The left wing ends in a flat face, and an upturned tip must continue it smoothly and come off for service. The datum is the leading edge at that face. The aerofoil there is 166 mm long and about 23 mm thick. A stub of similar section, about 19 mm thick, stands 36 mm out of the face, from 3 to 117 mm aft. It has two 2.3 mm screw holes from below, 26 mm out, 32 and 96 mm aft. The end of a 3 mm hinge rod stands 8 mm out of the face, 124 mm aft, and may creep no more than 0.5 mm. The tip also carries a position light, 20 mm across with an 8 mm stem, facing outward. Air loads reach 40 N. Outdoors in all weather, 60 a year.

A hollow that bends upward with the blade would trap a mould's core, so the tip is printed in PA12 powder and painted.

The first 40 mm run straight and slide over the stub. Two 2.9 mm screws enter from below. Their heads lie on flat 6 mm seats, only 0.3 mm deep, and stand about 2.1 mm proud, since the thin wall has no room to sink them. From there the blade curves up to 152 mm, while its chord falls from 166 to 50 mm.

The walls grow from about 1.2 mm just behind the nose to about 3 mm near the trailing edge, and the hollow opens at the root, where loose powder comes out. The top 35 mm are solid, since the blade is only about 7 to 9 mm thick there.

A small block inside stands 0.5 mm beyond the rod's end. It keeps the rod in, and taking the tip off frees it. The light sits on the outside of the bend in a 20.4 mm recess, with solid material round it and an 8.2 mm hole for its stem. There it points 54° below level, more down than outward, so it misses the brief. It must move up the blade to about 68 mm above the datum, where the blade is canted by 77° and the light would point only 13° below level. Set 42 mm behind the leading edge there, it finds the blade 12.8 mm thick: recess and stem take 6.5 mm and the far wall 1.8 mm, which leaves 4.5 mm for its lead.

The part in build123d (millimetres):

```python
"""Winglet left. x runs forward, y outward and z up; the leading edge at the wing's end face lies at (-8, 1860, 0)."""

import functools
import math
from bisect import bisect
from build123d import *

SEAM = 0.08  # each shell stops this far short of a seam
CLEAR = {2.2: 2.5, 2.9: 3.2, 3: 3.4, 4: 4.5, 5: 5.5, 6: 6.6}  # clearance holes
TIP_Y = 1860
SKIN = 1.2
CAMBER = 0.015
TIP = (-8, 166, 22)
WINGLET_ROOT = 40
WINGLET_SCREWS = (-40, -104)
WINGLET_SCREW_Y = 1886
WINGLET = [(-8, 1900, 0, 0, 166, 22), (-9, 1932, 4, 14, 163, 20), (-14, 1961, 16, 36, 158, 17),  # x, y, z, cant, chord, thickness
           (-33, 1980, 40, 62, 142, 14), (-61, 1989, 68, 77, 119, 12), (-90, 1993, 97, 83, 95, 10), (-118, 1995, 125, 85, 72, 8), (-146, 1997, 152, 85, 50, 6)]
LIGHT_X, LIGHT_D, LIGHT_STEM = -48, 20, 8
AILERON_X = -132
HINGE_YS = (1442, 1824)
HINGE_T = 8
END_PLAY = 0.5
ROD_GRIP = 8
ROD_FLOOR = 1.5
TAIL_WALL = 1.2
CUT = Mode.SUBTRACT


def rod(start, way, d, length):
    return Solid.make_cylinder(d / 2, length, Plane(start, z_dir=way))


def slab(xs, ys, zs):
    return Solid.make_box(abs(xs[1] - xs[0]), abs(ys[1] - ys[0]), abs(zs[1] - zs[0]), Plane((min(xs), min(ys), min(zs))))


def curve(points):
    return Edge.make_spline(points, parameters=list(range(len(points))))


def closed(*runs):
    """Curves through each run of points, joined end to end by straight lines."""
    edges = []
    for run, after in zip(runs, runs[1:] + runs[:1]):
        if len(run) > 1:
            edges.append(curve(run))
        if (run[-1] - after[0]).length > 1e-6:
            edges.append(Edge.make_line(run[-1], after[0]))
    return Wire(edges)


def row_at(rows, x):
    """The row at x, on curves that pass through the given rows and never overshoot them."""
    rows = sorted(rows)
    k = min(max(bisect([r[0] for r in rows], x) - 1, 0), len(rows) - 2)

    def slope(i, j):
        rates = [(b[j] - a[j]) / (b[0] - a[0]) for a, b in zip(rows, rows[1:])][max(i - 1, 0):i + 1]
        p, q = rates[0], rates[-1]
        return 2 * p * q / (p + q) if p * q > 0 else 0

    h = rows[k + 1][0] - rows[k][0]
    t = (x - rows[k][0]) / h
    return [(1 + 2 * t) * (1 - t) ** 2 * rows[k][j] + t * (1 - t) ** 2 * h * slope(k, j)
            + t * t * (3 - 2 * t) * rows[k + 1][j] + t * t * (t - 1) * h * slope(k + 1, j) for j in range(1, len(rows[0]))]


def foil(section, s, camber=CAMBER, edge=SKIN + SEAM):
    """A point of a four-digit aerofoil: s runs from -1 at the trailing edge below, round the nose, to 1 above."""
    nose, chord, thick = section
    u = s * s
    half = 5 * thick * (0.2969 * abs(s) - 0.126 * u - 0.3516 * u ** 2 + 0.2843 * u ** 3 - 0.1036 * u ** 4) + edge * u
    return Vector(nose - u * chord, 0, math.copysign(half, s) + 4 * camber * chord * u * (1 - u))


def foil_z(section, x, side, **shape):
    return foil(section, side * math.sqrt((section[0] - x) / section[1]), **shape).Z


def foil_run(section, s0, s1, inset=0.0, count=24, **shape):
    points = []
    for k in range(count + 1):
        s = s0 + (s1 - s0) * k / count
        along = (foil(section, s + 1e-4, **shape) - foil(section, s - 1e-4, **shape)).normalized()
        points.append(foil(section, s, **shape) - Vector(along.Z, 0, -along.X) * inset)
    return points


def foil_wire(section, inset=0.0, end=None, **shape):
    """The outline in the xz plane, cut off at x = end."""
    s = 1 if end is None else math.sqrt((section[0] - end) / section[1])
    return closed(foil_run(section, -s, s, inset, **shape))


def core_of(section, wall):
    """A smaller aerofoil that leaves a wall inside this one."""
    nose, chord, thick = section
    return nose - 2 * wall, 0.92 * chord - 2 * wall, thick - 2.2 * wall


def prism(wire, y0, y1):
    return Solid.extrude(Face(Pos(0, y0, 0) * wire), (0, y1 - y0, 0))


AILERON_ROD_YS = (HINGE_YS[0] - HINGE_T / 2 + ROD_FLOOR, TIP_Y + ROD_GRIP)  # it ends under the winglet


def winglet_seat(x):
    return foil_z(TIP, x, -1) + 0.3


def light_place(side=1):
    """On the outside of the winglet's bend, looking out."""
    x, y, z, cant, chord, thick = WINGLET[2]
    at = (Pos(0, y, z) * Rot(cant, 0, 0) * Pos(LIGHT_X, 0, foil_z((x, chord, thick), LIGHT_X, -1) + 1.5)).position
    return Plane((at.X, side * at.Y, at.Z), z_dir=(0, side * math.sin(math.radians(cant)), -math.cos(math.radians(cant))))


@functools.cache
def make_winglet_left():
    steps = [(k, *row) for k, row in enumerate([(TIP[0], TIP_Y, 0, 0, *TIP[1:]), *WINGLET], -1)]
    rows = [row_at(steps, k / 3) for k in range(3 * len(WINGLET) - 2)]

    def sections(shrink):
        return [Pos(0, y, z) * Rot(cant, 0, 0) * (foil_wire(core_of((x, c, t), TAIL_WALL), edge=0.4) if shrink else foil_wire((x, c, t)))
                for x, y, z, cant, c, t in rows]

    light, start = light_place(), TIP_Y + SEAM
    with BuildPart() as part:
        add(Solid.make_loft(sections(False)))
        add(prism(foil_wire(TIP), start, TIP_Y + WINGLET_ROOT))
        with BuildPart(mode=CUT):
            add(Solid.make_loft(sections(True)) - slab((-300, 0), (1900, 2100), (WINGLET[-1][2] - 35, 300)))
            add(prism(foil_wire(core_of(TIP, TAIL_WALL), edge=0.4), start - 1, TIP_Y + WINGLET_ROOT))
            add(rod(light.origin - light.z_dir * 4, light.z_dir, LIGHT_D + 4, 10), mode=CUT)
            with Locations((AILERON_X, AILERON_ROD_YS[1] + END_PLAY, 0)):  # the hinge rod's keeper
                Box(10, 3, TIP[2], align=(Align.CENTER, Align.MIN, Align.CENTER), mode=CUT)
        add([rod(light.origin, light.z_dir, LIGHT_D + 0.4, 10), rod(light.origin, -light.z_dir, LIGHT_STEM + 0.2, 5)], mode=CUT)
        for x in WINGLET_SCREWS:
            add([rod((x, WINGLET_SCREW_Y, 0), (0, 0, -1), CLEAR[2.9], 20), rod((x, WINGLET_SCREW_Y, winglet_seat(x)), (0, 0, -1), 6, 5)], mode=CUT)
    return part.part


result = make_winglet_left()
```
